Seen from below, a robot's steel deck would show its screws and edges, and this cover hides them and forms the roof of the slot through which a lidar looks out. Measured from a point on the deck's underside 10.5 mm behind its middle (x across, y rearward), M4 threads wait at (±150, ±70). Two 12 mm posts pass down at (±152, −179), and two 58 × 26 mm supports with 3 mm corners at (±130, 159). The lidar's top is 24 mm below the deck. The body's side covers end level with the deck's underside, on a bowed outline 474 × 521 mm that runs from y = −271 to 250; its sides have a radius of 1292 mm, its ends 1142 mm and its corners 77 mm. It carries only itself, and gets splashes and wiping; 2,000 a year.

This is a large shallow dish with no load, so PC-ABS in a 3 mm wall, moulded in one piece, suits it. It is 17 mm deep and stays 7 mm above the lidar.

Its sides slope in by 16 mm over that depth. The mould opens easily, and the rim meets the body's outline with a 0.3 mm seam. Walls and floor meet in a 1.5 mm inside radius.

Four wells reach up to the deck and take M4 screws from below, their heads sunk out of sight. The holes are 5 mm, because the screws lie 300 mm apart and the moulding's shrinkage varies. Posts and supports pass with 0.5 mm all round.

The part in CadQuery (millimetres):

```python
"""Pan. The origin lies on the floor, straight below the brief's datum; the deck's underside is at z = 263."""

import math
import cadquery as cq

WALL = 3  # moulded covers
GAP = 0.3  # seam between two covers
DRAFT = math.tan(math.radians(1))  # on the upright walls of mouldings
SIDES = (1, -1)  # left, right
TAB_HOLE = 5  # for M4 in the far-spread tabs and wells of the covers: it takes up the scatter of their shrinkage
WELL_FLOOR = 2.5  # under the head of a sunk screw
HALF_WIDTH, FRONT, REAR = 245, -279, 258
SIDE_BOW, END_BOW, CORNER = 1300, 1150, 85
PAN_Z = 246
BODY_Z = 263
BODY_IN, PAN_IN = 8, 24
PAN_WELLS = (150, 70)
POST_X, POST_Y, POST_D = 152, -179, 12
SUPPORT_X = 130
SUPPORT_Y = 159
SUPPORT_HALF = (29, 13)


def plan(by, z):
    """Four bowed faces and four corners, set in by so much."""
    side = cq.Vector(HALF_WIDTH - SIDE_BOW, 0, 0)
    arcs = []
    for apex, way in ((FRONT, -1), (REAR, 1)):
        end = cq.Vector(0, apex - way * END_BOW, 0)
        a, b, span = SIDE_BOW - CORNER, END_BOW - CORNER, end - side
        along = (a * a - b * b + span.Length**2) / (2 * span.Length)
        across = cq.Vector(-span.y, span.x, 0).normalized() * (way * math.sqrt(a * a - along * along))
        centre = side + span.normalized() * along + across
        to_side, to_end = (centre - side).normalized(), (centre - end).normalized()
        arcs.append([centre + n * (CORNER - by) for n in (to_end, (to_end + to_side).normalized(), to_side)[::-way]])
    right = [*arcs[0], cq.Vector(HALF_WIDTH - by, 0, 0), *arcs[1]]
    left = [cq.Vector(-p.x, p.y, 0) for p in reversed(right)]
    ring = [*right, cq.Vector(0, REAR - by, 0), *left, cq.Vector(0, FRONT + by, 0), right[0]]
    ring = [p + cq.Vector(0, 0, z) for p in ring]
    return cq.Wire.assembleEdges([cq.Edge.makeThreePointArc(*ring[k : k + 3]) for k in range(0, 16, 2)])


def pan_body(t):
    slope, top = (PAN_IN - BODY_IN) / (BODY_Z - PAN_Z), BODY_Z - GAP + t
    levels = [(PAN_IN + t * math.hypot(1, slope) - (z - PAN_Z) * slope, z) for z in (PAN_Z + t, top)]
    return cq.Workplane(obj=cq.Solid.makeLoft([plan(*level) for level in levels], True))


def drafted(diameter, top, length):
    """A round that widens downward from its top by the draft."""
    return cq.Solid.makeCone(
        diameter / 2, diameter / 2 + DRAFT * length, length, cq.Vector(0, 0, top), cq.Vector(0, 0, -1)
    )


wells = cq.Workplane("XY").rarray(2 * PAN_WELLS[0], 2 * PAN_WELLS[1], 2, 2)

# The outside of the wells for sunk screws, the room in them, and the holes in their floors
well = drafted(9 + 3.6, BODY_Z, BODY_Z - PAN_Z - 1)
well_room = drafted(9, BODY_Z - WELL_FLOOR, 20)
well_holes = (
    cq.Workplane("XY", origin=(0, 0, BODY_Z - WELL_FLOOR - WALL))
    .rarray(2 * PAN_WELLS[0], 2 * PAN_WELLS[1], 2, 2)
    .circle(TAB_HOLE / 2)
    .extrude(WELL_FLOOR + WALL * 3)
)

# Holes for what crosses the lidar slot: two posts and two supports
posts = (
    cq.Workplane("XY", origin=(0, 0, PAN_Z - 8))
    .pushPoints([(side * POST_X, POST_Y) for side in SIDES])
    .circle((POST_D + 1) / 2)
    .extrude(16)
)
supports = (
    cq.Workplane("XY", origin=(0, 0, PAN_Z - 8))
    .pushPoints([(side * SUPPORT_X, SUPPORT_Y) for side in SIDES])
    .rect(2 * SUPPORT_HALF[0] + 1, 2 * SUPPORT_HALF[1] + 1)
    .extrude(16)
    .edges("|Z")
    .fillet(3.5)
)

pan = (
    pan_body(0)
    .cut(pan_body(WALL).faces("<Z").edges().fillet(WALL / 2))
    .union(wells.eachpoint(lambda at: well.moved(at)))
    .cut(wells.eachpoint(lambda at: well_room.moved(at)))
    .cut(well_holes)
    .cut(posts)
    .cut(supports)
)

result = pan
```
